- Stops an air piston softly at an end of its stroke. Each gripper has one at either end, so 6,000 a year are needed.
- Datum: floor of the round pocket that holds it.
- Pocket: 20.2 mm across and 1.5 mm deep, widened to 21.4 mm over the lowest 0.8 mm. It must hold the part without tools or glue.
- A flat metal face must come to rest 2.5 mm above the datum.
- At one end a 12 mm rod passes through the middle; at the other an 8.5 mm screw head dips in.
- Up to 563 N at rest, 180 blows a minute.
- Compressed air and grease, 0 to 50 °C.

The part is a flat ring that takes a blow three times a second and has to snap into an undercut. TPU is elastic and tough enough for both, and moulding gives the ring in one shot.

It is 20 mm across and 2.5 mm thick, so it stands 1 mm out of the pocket and meets the metal face first. The 13 mm bore clears the rod by 0.5 mm all round. That leaves 181 mm² to carry the load: 563 / 181 = 3.1 MPa.

A bead 21.2 mm across and 0.7 mm high runs round the bottom edge. It is 0.5 mm wider on each side than the pocket's mouth, so it must be squeezed to enter, and then sits free in the wider part below. One shape fits both ends of the stroke.

The model, in OpenSCAD:

```openscad
// Bumper.

$fn = 96;

bumper_d = 20;
bumper_bore = 13;
bumper_t = 2.5;
bead_d = 21.2;  // snaps under the pocket's lip
bead_t = 0.7;
eps = 0.01;

module bumper() {
    difference() {
        union() {
            cylinder(d = bumper_d, h = bumper_t);
            cylinder(d = bead_d, h = bead_t);
        }
        translate([0, 0, -eps])
            cylinder(d = bumper_bore, h = bumper_t + 2 * eps);
    }
}

bumper();
```
